The chuck of a grinding machine is covered by a folding hood with two leaves. This is the upper leaf, which the operator swings up and back 109 degrees to change the work.
- Datum: the spindle's axis, and the front face of the fixed back plate, which is 3 mm thick.
- At the rear the leaf is hinged to a fixed wall. The seam lies 213 behind the axis and 232 above; the wall comes up to it at 45 degrees.
- The plate's top edge is level, 285 above the axis, from 160 behind it to 120 in front. The shut leaf rests on this edge.
- At the front, a second leaf of 3.2 kg hangs from hinges whose axis is 117.5 in front of the spindle's and 279 above. Its sheet begins 121.8 in front and 283.2 above, and it can swing outward until it is in line with this leaf.
- The guard reaches 285 out from the plate.
- Three ribs of 2 mm sheet, 24 deep, are welded under the leaf from front to rear, one behind the plate and two before it. They stiffen it and keep coolant from its edges.
- Coolant is thrown against it from inside. 30 are built a year.

The leaf follows the back plate's outline, so that it can lie on the plate's edge when shut. From the seam it rises 74.5 mm at 45 degrees, in line with the fixed wall, then bends level and runs 277.5 forward to the axis of the front hinges. It starts 0.5 from the seam to keep clear of the wall.

It is 292 wide: 285 out over the work, and 7 back past the plate's front face. The plate is 3 thick, so the leaf laps 4 beyond it and coolant can't fly straight out over the edge.

At the front the sheet has to end at the hinges' axis, where the second leaf's edge meets it when both are in line. Shut, that is 4.6 mm short of the second leaf's sheet, and beside and between the hinges coolant would spray out towards the operator. So 10 mm round bar in S235 is welded there against the leaf's underside, centred on its front edge, in lengths of 16, 130 and 14 that stop 1 short of the hinges and the back plate. It narrows the slot to 0.3 and leaves the second leaf free to swing both ways; the weld runs along the bar's rear, out of that leaf's path. A rubber strip glued on top would be simpler, but 15 past the end it would stand 8 off the second leaf, which falls away at 45 degrees, and stay open towards the operator.

In 2 mm DC01 the leaf weighs 1.6 kg, and the bars add 0.1. The ribs stiffen it; thicker sheet would be heavier to lift at every change of work.

Laser cutting and one bend make it; it is painted once its hinges, ribs and bars are welded on.

CAD program (FreeCAD, mm):

```python
"""Hood top, shut, in the machine's coordinates: x points forward to the operator, z up.

The spindle's axis is at x = 0, z = 1105; the back plate's front face is at y = 345.
"""

from math import cos, radians, sin, tan
import FreeCAD as App
import Part
from FreeCAD import Vector

HOOD_Y = (338, 630)
HOOD_T = 2
HINGE_D = 12
GUARD_HALF = 285
GUARD_TOP = 1390
GUARD_FRONT_SLOPE = 165
GUARD_REAR_SLOPE = 125
HOOD_BOTTOM = 941
HOOD_HINGE_RISE = 72
BAR_D = 10
BARS_Y = [(346, 362), (424, 554), (616, 630)]  # beside and between the front hinges, which lie at 363 to 423 and 555 to 615


def point(at):
    """The point (x, z) on the near end of the hood."""
    return Vector(at[0], HOOD_Y[0], at[1])


def polar(centre, radius, angle):
    return centre[0] + radius * cos(radians(angle)), centre[1] + radius * sin(radians(angle))


def line(a, b):
    return Part.LineSegment(point(a), point(b)).toShape()


def bend(centre, radius):
    """The arc between the rear slope and the flat top."""
    return Part.Arc(*[point(polar(centre, radius, angle)) for angle in (135, 112.5, 90)]).toShape()


GUARD_EDGE = [(GUARD_HALF, HOOD_BOTTOM), (GUARD_HALF, GUARD_TOP - GUARD_FRONT_SLOPE), (GUARD_HALF - GUARD_FRONT_SLOPE, GUARD_TOP),
              (GUARD_REAR_SLOPE - GUARD_HALF, GUARD_TOP), (-GUARD_HALF, GUARD_TOP - GUARD_REAR_SLOPE), (-GUARD_HALF, HOOD_BOTTOM)]
HOOD_SEAM = (GUARD_EDGE[4][0] + HOOD_HINGE_RISE, GUARD_EDGE[4][1] + HOOD_HINGE_RISE)
FOLD_HINGE = (GUARD_EDGE[2][0] - HINGE_D / 2 * tan(radians(22.5)), GUARD_TOP - HINGE_D / 2)

# The bent sheet lies outside the guard's edge; its inside radius is the sheet's thickness
inside_r = HOOD_T
outside_r = inside_r + HOOD_T
centre = (GUARD_EDGE[3][0] + inside_r * tan(radians(22.5)), GUARD_TOP - inside_r)
seam_inside = polar(HOOD_SEAM, 0.5, 45)
seam_outside = polar(seam_inside, HOOD_T, 135)
hinge_inside = (FOLD_HINGE[0], GUARD_TOP)
hinge_outside = (FOLD_HINGE[0], GUARD_TOP + HOOD_T)

section = Part.Wire([
    line(seam_inside, polar(centre, inside_r, 135)),
    bend(centre, inside_r),
    line(polar(centre, inside_r, 90), hinge_inside),
    line(hinge_inside, hinge_outside),
    line(hinge_outside, polar(centre, outside_r, 90)),
    bend(centre, outside_r),
    line(polar(centre, outside_r, 135), seam_outside),
    line(seam_outside, seam_inside),
])
leaf = Part.Face(section).extrude(Vector(0, HOOD_Y[1] - HOOD_Y[0], 0))

# Round bars close the slot at the front; they touch the leaf's underside at its front edge, and their section includes the weld behind them
bar_centre = (FOLD_HINGE[0], GUARD_TOP - BAR_D / 2)
weld_end = polar(bar_centre, BAR_D / 2, 135)
weld_top = (weld_end[0], GUARD_TOP)
bar_section = Part.Wire([
    line(hinge_inside, weld_top),
    line(weld_top, weld_end),
    Part.Arc(*[point(polar(bar_centre, BAR_D / 2, angle)) for angle in (135, 292.5, 450)]).toShape(),
])
bars = []
for start, end in BARS_Y:
    bar = Part.Face(bar_section).extrude(Vector(0, end - start, 0))
    bar.translate(Vector(0, start - HOOD_Y[0], 0))
    bars.append(bar)

result = leaf.fuse(bars)
Part.show(result)
```
